Rain must not run into the keyed joint between a valve's stem and its gear hub, which ends outdoors under a screwed-on position indicator. From the hub's axis: the hub's flat top is 62.9 mm across, with an open 36 mm bore and two keyways reaching 42.6 mm across. Two M5 threads lie 49 mm apart, at right angles to the keyways. The indicator presses on this face with a flat neck 60 mm in diameter, and the stem ends 3.5 mm below it. All three turn together, so nothing rubs. One valve takes one gasket, and 600 valves are built a year.

The leak path is the flat joint between hub and indicator, and any water that passes it drops straight into bore and keyways. So the gasket has no centre hole: it is a full disc that lies across the bore as well as sealing the joint round it.

Gasket card 0.5 mm thick evens out two iron faces and is held by the indicator's own screws. Its outside is 60 mm, the same as the neck, so no edge stands out to soak up rain. Two 5.5 mm holes, 49 mm apart, pass the M5 screws and leave 2.75 mm of card outside them.

Laser cutting makes it from flat sheet without a die, which 600 small discs a year would hardly repay.

CAD program (CadQuery, mm):

```python
"""Indicator gasket. Keeps rain out of the hub's bore and keyway."""

import cadquery as cq

GASKET_T = 0.5  # oil-proof gasket paper
INDICATOR_NECK_D = 60
INDICATOR_PITCH = 49
CLEARANCE = {3: 3.4, 5: 5.5, 6: 6.6, 8: 9, 10: 11, 12: 13.5}

gasket = (
    cq.Workplane("XY")
    .circle(INDICATOR_NECK_D / 2)
    .pushPoints([(0, -INDICATOR_PITCH / 2), (0, INDICATOR_PITCH / 2)])
    .circle(CLEARANCE[5] / 2)
    .extrude(GASKET_T)
)

result = gasket
```
